Design the straight middle piece of a robot's forearm. It connects an elbow casting to a wrist sleeve, whose shoulders face each other 217.6 mm apart; the elbow's shoulder is the datum.

The wrist sleeve is 75 mm outside, the elbow 77 mm. Each has a spigot 69.9 mm across and 20 mm long, which is glued into your part. A 3 mm dowel 10 mm from each shoulder, both on one line along the forearm, sets the angle between elbow and wrist while the glue is wet. Hose clamps for 75 mm grip the outside, and a 3.6 mm wire bundle runs through the middle.

The worst bending is 150 Nm, when the elbow's drive peaks, with up to 30 Nm of twist. Every gram here loads the shoulder. The robot works indoors and is wiped clean. 200 a year.

Bending and twist with little weight call for a thin round tube at the full 75 mm, flush with the wrist sleeve so that the clamps fit anywhere on the tube and across that joint. The elbow stands 1 mm proud all round, so no clamp goes across its joint. Drawn 6061-T6 with a 3 mm wall is stock material.

Drawn bores are not true enough for a glue line, so both ends are bored to 70 mm. That leaves 0.05 mm all round for glue. The bores are 21 mm deep, so a 20 mm spigot meets its shoulder first and the length stays right.

The bored wall is 2.5 mm, and the weakest section lies there: 150,000 Nmm / 9,990 mm³ = 15 MPa, against a yield of about 276. The glue sees about 2 MPa from bending.

Two holes are reamed to 2.98 mm, 10 mm from the ends and in line, so the dowels press in and hold the angle.

CAD program (CadQuery, mm):

```python
"""Forearm tube."""

import cadquery as cq

FOREARM = 392.25
FORE_D = 75
TUBE_WALL, SEAT_WALL, TUBE_LAP, TUBE_PIN = 3, 2.5, 20, 3  # the tubes' wall as drawn and where it is bored for a bond, and the pin that clocks the bond
WRIST_SLEEVE = 66
ELBOW_NECK = 66
PRESS = 0.02
SMALL_REACH = 42.65
FORE_TUBE = FOREARM - SMALL_REACH - WRIST_SLEEVE - ELBOW_NECK

d = FORE_D
length = FORE_TUBE
seat, deep = d / 2 - SEAT_WALL, TUBE_LAP + 1

seats = (
    cq.Workplane("XY").circle(seat).extrude(deep)
    .union(cq.Workplane("XY", origin=(0, 0, length - deep)).circle(seat).extrude(deep))
)

tube_pins = (
    cq.Workplane("YZ", origin=(d / 2, 0, 0))
    .pushPoints([(0, TUBE_LAP / 2), (0, length - TUBE_LAP / 2)])
    .circle((TUBE_PIN - PRESS) / 2)
    .extrude(-TUBE_WALL)
)

tube = (
    cq.Workplane("XY")
    .circle(d / 2)
    .circle(d / 2 - TUBE_WALL)
    .extrude(length)
    .cut(seats)
    .faces("<Z or >Z")
    .edges()
    .chamfer(0.4)
    .cut(tube_pins)
)

result = tube
```
